This side panel of a vacuum gauge carries its fieldbus board. Positions are (x, z), from the gauge's free end and rear face; y is from mid-plane.

The case's opening is x 3 to 90.6 (90.9 at the bottom), z 2.5 to 26.1, but only to z 18 below x 31, beside a modular socket. Its 2 mm wall leans in 1° from y 37. Above z 25, a rib leaves 1.6 mm behind it. The rear cover, fitted last, brings a groove 1.2 mm square, x 5 to 90.5, from y 34.8. Its lip stands behind the panel, y 33.1 to 34.8, up to z 4.5.

Board at y 28.5: 2.5 mm holes, for 2.2 x 6.5 mm tapping screws, at (33.8, 7.5), (51.7, 22.2), (89.3, 8), (89.3, 22.2); link header at (11.5, 13.2); 5 mm lamps at (20.5, 11.5), (27.5, 11.5); 7.3 mm square switches, tops at y 34, at (41.1, 14), (48.9, 14); 9-way D-sub at (70.5, 17.3).

Hand load 50 N, IP40, 3,000 a year.

Panel, board mounts and openings can all be drawn in one direction, so a two-plate mould makes this in PC-ABS V0. The 2.1 mm panel leans with the wall to lie flush, 0.1 mm clear of the case.

It needs no screws of its own. A 1.3 mm tongue laps nearly 2 mm behind the case's wall and is trapped by the rib. A 1 mm foot, 84.5 mm long, stands in the rear cover's groove. Half the hand load on it gives 25 / 84.5 = 0.3 MPa of shear.

Four 4.6 mm bosses take the board's screws. Three of them surround the D-sub, where plugging loads the board. A fifth backs the board at the link header.

The lamp holes are 5.2 mm. The switches share a 15.5 x 7 mm slot and lie 0.7 mm behind the panel, which keeps out a 1 mm wire. The D-sub's opening, 19 x 10.5 mm, leaves room for the plug's shell, and a slot 5.8 mm high clears the posts.

The D-sub's flange is 30.8 x 12.5 mm with its face at y 34.6. At its upper edge a plain leaning panel's inner face would be at y 34.53, an overlap of 0.07 mm. A pocket 31.4 x 13.1 mm and 0.3 mm deep in the inner face clears the flange by 0.23 mm there, and leaves 1.8 mm of panel.

The part in FreeCAD (millimetres):

```python
"""Side insert."""

from math import radians, tan

import FreeCAD as App
import Part
from FreeCAD import Vector

DRAFT, RIB_DRAFT, PLAY = 1, 0.6, 0.1
WALL = 2
RIB_T = 1.3
TOP_T = 3
REAR_T = 2.5
LIP_H = 2
CASE_L = 114
CASE_W = 74
DECK_Z = 34
LAMP_HOLE = 5.2
INSERT_L, INSERT_Z, LAP = 90.5, 26, 2
TONGUE_T, TONGUE_H = 1, 1.1  # the side insert's foot in the rear cover
BOARD_X = 31
JACK_W = 15.8
JACK_Z = 26
BUS_Y = 28.5  # its parts' side
BUS_OUTLINE = [(4, 3.5), (108, 3.5), (108, 30.5), (35, 30.5), (35, 15.5), (4, 15.5)]
BUS_SCREWS, BUS_POST = [(33.8, 7.5), (51.7, 22.2), (89.3, 8), (89.3, 22.2)], (11.5, 13.2)
BOSS_D = 4.6
PILOT = 1.8
BUS_LAMPS = [(20.5, 11.5), (27.5, 11.5)]
SWITCHES, SWITCH_WINDOW = [(41.1, 14), (48.9, 14)], (15.5, 7)
DSUB_AT = (70.5, 17.3)
DSUB_POSTS = 25
DSUB_FLANGE = (30.8, 12.5)
POCKET_PLAY, POCKET_DEEP = 0.3, 0.3  # round the D-sub's flange, and into the panel
Y_DIR = Vector(0, 1, 0)


def on_bus(x, z):
    return Vector(x, BUS_Y, z)


def wall_y(z, inset=0):
    """Half the width of the drafted case at height z."""
    return CASE_W / 2 - (z - REAR_T) * tan(radians(DRAFT)) - inset


def case_section(z0, z1, inset=0):
    return [(-wall_y(z0, inset), z0), (wall_y(z0, inset), z0), (wall_y(z1, inset), z1), (-wall_y(z1, inset), z1)]


def wall_strip(z0, z1, inset, thick):
    """Section of a strip that leans with the +y wall."""
    return [(wall_y(z0, inset + thick), z0), (wall_y(z0, inset), z0), (wall_y(z1, inset), z1), (wall_y(z1, inset + thick), z1)]


def prism(points, direction):
    """Closed outline, extruded."""
    return Part.Face(Part.makePolygon(points + points[:1])).extrude(direction)


def along_x(section, x=0, length=CASE_L):
    """Prism of a (y, z) section."""
    return prism([Vector(x, y, z) for y, z in section], Vector(length, 0, 0))


def along_y(outline, y=0):
    """Prism of an (x, z) outline."""
    return prism([Vector(x, y, z) for x, z in outline], Vector(0, CASE_W, 0))


def dee(x, z, width, height, radius):
    """The opening for the D of a D-sub, its wide side toward +z."""
    wide = width / 2 + radius * (1 / tan(radians(40)) - 1)
    narrow = wide - height / tan(radians(80))
    low, high = z - height / 2, z + height / 2
    body = along_y([(x - narrow, low), (x + narrow, low), (x + wide, high), (x - wide, high)], BUS_Y)
    return body.makeFillet(radius, [e for e in body.Edges if e.BoundBox.YLength > CASE_W / 2])


def slot(x, z, centres, height):
    """A slot's opening, by the distance between its arcs' centres."""
    a, r = centres / 2, height / 2
    curves = [
        Part.LineSegment(on_bus(x - a, z - r), on_bus(x + a, z - r)),
        Part.Arc(on_bus(x + a, z - r), on_bus(x + a + r, z), on_bus(x + a, z + r)),
        Part.LineSegment(on_bus(x + a, z + r), on_bus(x - a, z + r)),
        Part.Arc(on_bus(x - a, z + r), on_bus(x - a - r, z), on_bus(x - a, z - r)),
    ]
    return Part.Face(Part.Wire([c.toShape() for c in curves])).extrude(Vector(0, CASE_W, 0))


def core_pin(d, depth, at):
    """A moulded hole, which narrows from d at its mouth."""
    return Part.makeCone(d / 2, d / 2 - depth * tan(radians(RIB_DRAFT)), depth, at, Y_DIR)


def insert_outline(gap):
    """The side insert seen along y, with a gap all round."""
    low = JACK_Z - JACK_W / 2 - 2 * PLAY
    step, lean = BOARD_X + 3 * PLAY, INSERT_Z * tan(radians(RIB_DRAFT))
    return [(TOP_T - gap, REAR_T - gap), (INSERT_L + lean + gap, REAR_T - gap), (INSERT_L + gap, INSERT_Z + gap),
            (step - gap, INSERT_Z + gap), (step - gap, low + gap), (TOP_T - gap, low + gap)]


part = along_y(insert_outline(0)).common(along_x(wall_strip(0, DECK_Z, 0, WALL + PLAY)))

# Tongue behind the case's wall
x0, z0 = BUS_OUTLINE[3][0], REAR_T + LIP_H + 0.5
tongue = along_y([(x0, INSERT_Z - RIB_T), (INSERT_L - RIB_T, INSERT_Z - RIB_T), (INSERT_L - RIB_T, z0),
                  (INSERT_L + LAP, z0), (INSERT_L + LAP, INSERT_Z + LAP), (x0, INSERT_Z + LAP)])
tongue = tongue.common(along_x(wall_strip(0, DECK_Z, WALL + PLAY, RIB_T)))

# Foot in the rear cover's groove
foot = along_x(wall_strip(REAR_T - TONGUE_H, REAR_T, WALL + PLAY - TONGUE_T, TONGUE_T),
               TOP_T + WALL + 0.5, INSERT_L - TOP_T - WALL - 1)

# Bosses for the bus board, and one behind its link header
boss_h = wall_y(REAR_T, WALL) - BUS_Y
boss_points = [on_bus(*at) for at in (*BUS_SCREWS, BUS_POST)]
inside = along_x(case_section(0, DECK_Z, WALL + PLAY))
bosses = [Part.makeCone(BOSS_D / 2, BOSS_D / 2 + PLAY, boss_h, p, Y_DIR).common(inside) for p in boss_points]

part = part.fuse([tongue, foot] + bosses).removeSplitter()
part = part.cut([core_pin(PILOT, boss_h - 0.5, p) for p in boss_points])

# Pocket for the D-sub's flange, its floor parallel to the leaning panel
(x, z), (u, v) = DSUB_AT, [size / 2 + POCKET_PLAY for size in DSUB_FLANGE]
pocket = along_y([(x - u, z - v), (x + u, z - v), (x + u, z + v), (x - u, z + v)])
part = part.cut(pocket.common(along_x(wall_strip(0, DECK_Z, WALL + PLAY - POCKET_DEEP, WALL))))

# Openings for lamps, address switches and D-sub
openings = [Part.makeCylinder(LAMP_HOLE / 2, CASE_W, on_bus(*at), Y_DIR) for at in BUS_LAMPS]
openings.append(slot((SWITCHES[0][0] + SWITCHES[1][0]) / 2, SWITCHES[0][1],
                     SWITCH_WINDOW[0] - SWITCH_WINDOW[1], SWITCH_WINDOW[1]))
openings.append(dee(*DSUB_AT, 19, 10.5, 2.5))
openings.append(slot(*DSUB_AT, DSUB_POSTS, 5.8))
for opening in openings:
    part = part.cut(opening)

result = part.removeSplitter()
Part.show(result)
```
